- Carries one end of an anti-sway bar, which swings about 20° each way as the wheels rise and fall.
- Housing: steel tube, bore 38 mm, 52 mm long, 42 mm outside. Datum: its outboard end.
- Shaft: ground steel journal, 34 mm, from 3.2 mm outboard of the datum to 52.8 mm inboard.
- A steel collar turns with the shaft, its face 3.2 mm outboard of the datum. It locates the shaft sideways, but must not be squeezed against this part.
- Load: 2.5 kN across the shaft in hard cornering, 7.2 kN at worst. The shaft bends, and slopes about 0.4° in the bearing in hard cornering.
- No rattle and no gripping from -30 to 70 °C, in mud and salt; greased once.
- 2,000 a year.

Slow swinging with one greasing suits acetal. At worst the mean pressure is 7,200 / (34 x 54.6) = 3.9 MPa; the concern is the edge, where a sloping shaft digs in.

So the bore is straight for only 6.6 mm in the middle and opens by 0.5 mm in radius toward each end, over 24 mm. That slope is 1.2°, and the shaft can lie along it at worst.

The worst load sets this size. The shaft's slope grows with the load, to 0.4 x 7.2 / 2.5 = 1.15°, and the bore with its play lets it tilt about 1.25°. A bore that opens by only 0.25 mm suits hard cornering, but lets the shaft tilt only about 0.7°, so at worst the ends grip the shaft and it digs into them. The price is that in hard cornering, at 0.4°, the shaft bears on the edge where the straight middle ends. Spread over the whole middle, the load would be only 2,500 / (34 x 6.6) = 11 MPa, about a third of the 30 MPa that squeezes acetal by 1%. But a 1% squeeze of the 1.9 mm wall, 0.019 mm, reaches just 0.019 / tan 0.4° + 0.019 / tan 0.8° = 4 mm along the sloping shaft, and carries at most half of 30 x 34 x 4 N, or 2 kN. So the edge is squeezed by more than 1%, and wears first.

The outside is 38.1 mm, a 0.1 mm press in the tube, with a lead at the inner end. Pressing closes the 34.3 mm bore to about 0.2 mm of play, enough to stay free when the plastic swells with heat. A flange 46 mm across and 2.6 mm thick covers the tube's end and takes side thrust, leaving 0.6 mm to the collar. The collar slopes with the shaft: in hard cornering it comes 23 x tan 0.4° = 0.16 mm nearer at the flange's rim, and at worst 23 x tan 1.15° = 0.46 mm. That leaves 0.14 mm for heat and the turning tolerance, where a 3 mm flange, with 0.2 mm to the collar, is squeezed. The thinner flange gives the shaft more side play, and a drive on rough road must show that it doesn't knock.

It is turned from rod, with bore, seat and flange in one chucking so that they run true.

CAD program (CadQuery, mm):

```python
"""Bushing."""

import cadquery as cq

EDGE = 0.5  # depth of the lead at the inner end
SEAT_D = 34
FLANGE_D, FLANGE_T = 46, 2.6  # clears the collar when the loaded bar slopes
WEB_SPAN = 50
TUBE_L = WEB_SPAN + 2
TUBE_BORE = 38
BUSH_D, BUSH_BORE, BUSH_LEAD = TUBE_BORE + 0.1, SEAT_D + 0.3, 1.5  # greased; pressing it in closes the bore to 0.2 of play
BUSH_FLARE, BUSH_FLARE_L = 0.5, 24  # the bore opens toward both ends, so the loaded bar slopes and lies along it


def turned(profile):
    """A piece of revolution about z from its (radius, z) corners."""
    return cq.Workplane("XZ").polyline(profile).close().revolve(360, (0, 0), (0, 1))


def bushing_bore():
    """(radius, z) through the bushing, from its inner end."""
    r = BUSH_BORE / 2
    return [(r + BUSH_FLARE, TUBE_L), (r, TUBE_L - BUSH_FLARE_L), (r, BUSH_FLARE_L - FLANGE_T), (r + BUSH_FLARE, -FLANGE_T)]


bushing = turned([
    *bushing_bore(),
    (FLANGE_D / 2, -FLANGE_T),
    (FLANGE_D / 2, 0),
    (BUSH_D / 2, 0),
    (BUSH_D / 2, TUBE_L - BUSH_LEAD),
    (BUSH_D / 2 - EDGE, TUBE_L),
])

result = bushing
```
